- Forms the roof of a dinosaur's open mouth and holds its upper teeth.
- Datum: the middle of the lip plane, level with the mouth's corners; distances run toward the snout.
- There are 24 teeth, 12 a side, from 126 mm off the middle at 385 mm to 16 mm off it at 736 mm. Each has a round peg, 10 mm thick and 11 mm long.
- Above lie the foam of the head and a 10 mm steel bow, to which it is glued.
- On each side a fabric cheek, 2 mm thick, stands upright 104 to 106 mm off the middle, and reaches forward to 325 mm.
- Between the cheeks hangs a fabric gullet, 2 mm thick and 206 mm wide. Its hem is glued to the palate's rear edge, at 165 mm.
- The tongue may touch it when the mouth shuts. The tip of the rearmost lower tooth on each side then rises about 3 mm past its underside, 100 mm off the middle at 397 mm.
- Load: the teeth's weight and cleaning by hand. Damp. 12 a year.

Nothing here carries real load, and the tongue may bump into it, so a flat sheet of soft foam is enough. A laser cuts outline, slots and all holes in one go, with no mould for 12 pieces a year.

The pegs set the thickness: 12 mm takes their 11 mm and leaves the top flush for gluing. Their holes are 10.2 mm, which gives the glue a thin gap.

The outline follows the lip in a smooth curve that closes 754 mm ahead of the mouth's corners. Toward the back, a 2 mm slot on each side takes the fabric cheek. The middle of the sheet stops at 165 mm, where the gullet is glued on, while a wing outside each cheek runs on to 30 mm, so the fabric has foam beside it along nearly its whole upper edge.

The rearmost lower teeth need room: at each bite their hard tips would dig about 3 mm into an unbroken sheet, and wear pits in it. So each has a 12 mm hole, 100 mm off the middle at 397 mm. The tip is about 3 mm thick where it enters, which leaves some 4 mm of air all round, and it stops well short of the steel bow above.

The model, in FreeCAD:

```python
"""Palate. The snout lies toward -y, and the sheet's top is on z = 0."""

import FreeCAD as App
import Part
from FreeCAD import Vector

LEFT, RIGHT = 1, -1
SIDES = (RIGHT, LEFT)
GUM = 12
PALATE_BACK = -165
WEB_X = 104
WEB_THICK = 2
WEB_SLOT = (-30, -325)  # where a cheek web stands in the palate
PALATE_LINE = [(139, -370), (130, -470), (111, -580), (90, -680), (60, -732), (0, -754)]
TOOTH_PEG = (10, 11)
TIP_HOLE = (100, -397, 12)  # x, y and diameter: the rearmost lower tooth's tip enters here as the mouth shuts
UPPER_TEETH = [(126, -385, "small"), (122, -420, "middle"), (117, -452, "middle"), (112, -484, "middle"), (106, -517, "middle"), (100, -552, "middle"), (94, -588, "middle"), (86, -624, "large"), (80, -658, "middle"), (66, -688, "large"), (45, -716, "large"), (16, -736, "middle")]
line = PALATE_LINE
back = [(160, -220), (165, WEB_SLOT[0]), (WEB_X + WEB_THICK, WEB_SLOT[0]), (WEB_X + WEB_THICK, WEB_SLOT[1]), (WEB_X, WEB_SLOT[1]), (WEB_X, PALATE_BACK)]
teeth = UPPER_TEETH
way = -1

front = Part.BSplineCurve()
front.interpolate([Vector(x, y, 0) for x, y in line + [(-x, y) for x, y in line[-2::-1]]])
rear = Part.makePolygon([Vector(x, y, 0) for x, y in [(-x, y) for x, y in (line[0], *back)] + back[::-1] + [line[0]]])
outline = Part.Wire([front.toShape()] + rear.Edges)
plate = Part.Face(outline).extrude(Vector(0, 0, way * GUM))

down = Vector(0, 0, way)
holes = [Part.makeCylinder(TOOTH_PEG[0] / 2 + 0.1, GUM, Vector(side * x, y, 0), down) for x, y, _ in teeth for side in SIDES]
holes += [Part.makeCylinder(TIP_HOLE[2] / 2, GUM, Vector(side * TIP_HOLE[0], TIP_HOLE[1], 0), down) for side in SIDES]

result = plate.cut(holes)
Part.show(result)
```
